- Two of these pins make a clamp piston turn with its cylinder while it slides 42 mm. The piston is guided by its own ring and rod, not by the pins.
- Datum: the piston's front face. Each pin is held in an 8 mm hole there, 16 mm deep, on a 90 mm circle.
- The cylinder's front wall stands 1 to 43 mm ahead of that face. Flush in it sits a bronze bush, 8 mm bore and 10 mm long; the blind hole ends 51.5 mm ahead of the wall's face.
- The pin must never leave its bush.
- If the whole cutting torque came this way, each pin would carry 5,400 / 90 = 60 N sideways, with the wall at most 32 mm away once work is clamped.
- Air with oil mist surrounds it.
- Yearly need: 80.

Length comes first, because a pin that left its bush would have to find it again on every stroke. It stands 51 mm out of the piston. Fully back, it still reaches 8 mm into the wall; fully forward, it goes in 50 mm and stops 1.5 mm short of the hole's end.

The shank is 7.8 mm in an 8 mm bush. That 0.2 mm of play lets the piston follow its own guides, even if the holes are slightly out of place. The seat is 8.04 mm and presses into the piston over 16 mm, so no screw or clip can come loose in the cylinder. A 1 mm taper joins the two diameters.

With the load in the middle of the bush, bending where the shank begins is 60 x 36 / 46.6 = 46 MPa, which plain C45 carries easily. The pin is faced and chamfered from drawn bar, then shank and seat are ground centreless in one plunge.

CAD program (FreeCAD, mm):

```python
"""Drive pin. Pressed into the piston, which it turns with the cylinder; z = 0 on the piston's face."""

import FreeCAD as App
import Part
from FreeCAD import Vector

EDGE = 0.5  # broken edge
LEAD = 1  # lead-in
TIGHT = 0.04  # interference of pressed pieces
PIN_BUSH = (8, 12, 10)
PIN_PLAY = 0.2
PIN_L = 51
PIN_SEAT_L = 16


def half_section(*corners):
    """Half the section of a turned piece. A corner is (diameter, z)."""
    points = [Vector(d / 2, 0, z) for d, z in corners]
    return Part.Face(Part.makePolygon(points + points[:1]))


PIN_SEAT_D, PIN_SHANK_D = PIN_BUSH[0] + TIGHT, PIN_BUSH[0] - PIN_PLAY

seat, shank = PIN_SEAT_D, PIN_SHANK_D
pin = half_section(
    (0, -PIN_SEAT_L),
    (seat - 2 * EDGE, -PIN_SEAT_L),
    (seat, -PIN_SEAT_L + EDGE),
    (seat, 0),
    (shank, LEAD),
    (shank, PIN_L - LEAD),
    (shank - 2 * LEAD, PIN_L),
    (0, PIN_L),
).revolve(Vector(0, 0, 0), Vector(0, 0, 1), 360)

result = pin
Part.show(result)
```
